- Takes an M24 eye bolt, to hoist an empty 1,400 kg vehicle at four points or to tow it laden.
- It sits in a 40 mm hole of a 15 mm steel plate. Datum: the plate's top face.
- A cover slides just above the plate, so nothing may stand proud.
- A wheel turns below: keep within 50 mm of the datum.
- Lift: two of the four points may carry everything, 6.9 kN each. Tow: up to 4 kN sideways.
- 80 a year.

A 15 mm plate would hold an M24 eye bolt by well under one diameter of thread, so the socket carries the thread on below it. It is 36 mm long and tapped right through, one and a half diameters.

The pull is upward, so a 50 mm collar bears against the plate's underside. The ring between 40 and 50 mm has 707 mm², and 6.9 kN presses on it with 10 MPa. The weld then mainly keeps the socket from turning and dropping out.

The 39.5 mm spigot enters the hole from below with 0.5 mm of play and ends flush on top, where a 1 mm chamfer leaves room for weld. S355 welds well to the plate. Everything is round and on one axis, so the piece is turned, tapped and parted off in one chucking.

The model, in CadQuery:

```python
"""Lifting socket. With the hood off it takes an ISO 3266 M24 eye bolt, to lift the empty platform or to tow the laden one. The socket's collar bears under the plate."""

import cadquery as cq

TOP_T = 15
SOCKET_D = 40
SOCKET_COLLAR = 50
SOCKET_L = 36

SOCKET_R = (SOCKET_D - 0.5) / 2
SOCKET_PROFILE = [(SOCKET_R - 1, 0), (SOCKET_R, -1), (SOCKET_R, -TOP_T), (SOCKET_COLLAR / 2, -TOP_T), (SOCKET_COLLAR / 2, -SOCKET_L)]

socket = (
    cq.Workplane("XZ")
    .polyline([(0, 0), *SOCKET_PROFILE, (0, -SOCKET_L)])
    .close()
    .revolve(360, (0, 0, 0), (0, 1, 0))
    .faces(">Z")
    .workplane(origin=(0, 0, 0))
    .hole(24)
)

result = socket
```
